The back of a greased wrist reducer, 62 mm across, must be closed and the belt-driven input shaft held there in a bearing. With the reducer's back face as z = 0 and outward positive, its mouth is 45 across, the flexible cup's rim lies at −3 and the wave generator at −4; the shaft's sealed 8 × 16 × 5 bearing starts at −3 and must be located both ways, a pulley hub 12.4 across reaches in to it, and the pulley's flange turns at +3.5. Eight M3 screws on 55, at 0°, 180° and every 60° from 30°, pass through into the forearm, the pulley has 7 mm windows at 14.5 radius on 90° and 270° for greasing, and the belt pulls 54 N at up to 4,600 rpm.

Only 3.5 mm is free outside the reducer, so the bearing is sunk into its mouth. The cap is turned from 6061: a 62 mm flange 3 mm thick, a 44.98 mm spigot of 1.5 mm that centres it in the mouth, and a 22 mm hub that goes in 3 mm and stays 1 mm off the wave generator. The pulley keeps 0.5 mm.

The bearing's seat is bored 15.99 mm, a light press, and is entered from inside. It ends at a 1 mm lip with a 13 mm bore, which stops the ring outward and lets the pulley's hub through. Inward the press alone isn't enough: at the reducer's peak of 44 N m the wave generator draws the shaft into the cup with about 80 N, while 40 °C of warming takes 0.007 mm of the 0.01 mm press. So the ring is also bonded into its seat over the full 5 mm with bearing retaining compound, kept off the bearing's seals and left to cure before the cap is fitted. On 251 mm² the 80 N ask only 0.3 N/mm² of the bond, and such compounds hold several. Cap and bearing are then replaced together.

Eight 3.4 mm holes pass the reducer's long screws, so the cap needs none of its own. Two M4 ports stand behind the pulley's windows. Fresh grease goes in at one while the old leaves by the other, with the belt still on. Afterwards an M4 × 4 set screw with thread locker shuts each; it must lie flush, since the pulley turns 0.5 mm away.

The part in FreeCAD (millimetres):

```python
"""Bend cap. z points outward, and the reducer's back face lies at z = 57."""

import math
import FreeCAD as App
import Part
from FreeCAD import Vector


def polar(r, angle):
    return r * math.cos(math.radians(angle)), r * math.sin(math.radians(angle))


def ring(pcd, count, start=0):
    return [polar(pcd / 2, start + 360 * k / count) for k in range(count)]


CLEAR = {3: 3.4, 4: 4.5, 5: 5.5, 6: 6.6, 8: 9, 10: 11}
B688_D, B688_WIDTH = 16, 5
LIGHT_PRESS = 0.01
BEND_GEAR_D = 62
BEND_GEAR_SPOTS = ring(55, 2) + ring(55, 6, 30)
BEND_GEAR_TEETH_D = 43
BEND_PORTS = ring(29, 2, 90)
BELT_BEARING = 54
TIGHT_SEAT = B688_D - LIGHT_PRESS  # the ring is also bonded in with retaining compound, which holds it inward
TOP = 60
EDGE = 0.3


def drill(spots, d):
    """Round tools for holes right through the cap."""
    depth = TOP - BELT_BEARING + 2
    return [Part.makeCylinder(d / 2, depth, Vector(x, y, BELT_BEARING - 1)) for x, y in spots]


mouth_r = (BEND_GEAR_TEETH_D + 1.98) / 2  # centred in the reducer's mouth
flange_r = BEND_GEAR_D / 2
seat_r = TIGHT_SEAT / 2
seat_top = BELT_BEARING + B688_WIDTH

# Radius and z along the outside, then back down the bore, with a lead-in chamfer at every edge
points = [
    (11 - EDGE, BELT_BEARING),
    (11, BELT_BEARING + EDGE),
    (11, 55.5),
    (mouth_r - EDGE, 55.5),
    (mouth_r, 55.5 + EDGE),
    (mouth_r, 57),
    (flange_r - EDGE, 57),
    (flange_r, 57 + EDGE),
    (flange_r, TOP - EDGE),
    (flange_r - EDGE, TOP),
    (6.5 + EDGE, TOP),
    (6.5, TOP - EDGE),
    (6.5, seat_top + EDGE),
    (6.5 + EDGE, seat_top),
    (seat_r, seat_top),
    (seat_r, BELT_BEARING + EDGE),
    (seat_r + EDGE, BELT_BEARING),
]
section = Part.Face(Part.makePolygon([Vector(r, 0, z) for r, z in points + points[:1]]))
cap = section.revolve(Vector(0, 0, 0), Vector(0, 0, 1), 360)

holes = drill(BEND_GEAR_SPOTS, CLEAR[3])
holes += drill(BEND_PORTS, 4)  # set screws M4 x 4 with thread locker shut the ports

result = cap.cut(Part.makeCompound(holes))
Part.show(result)
```
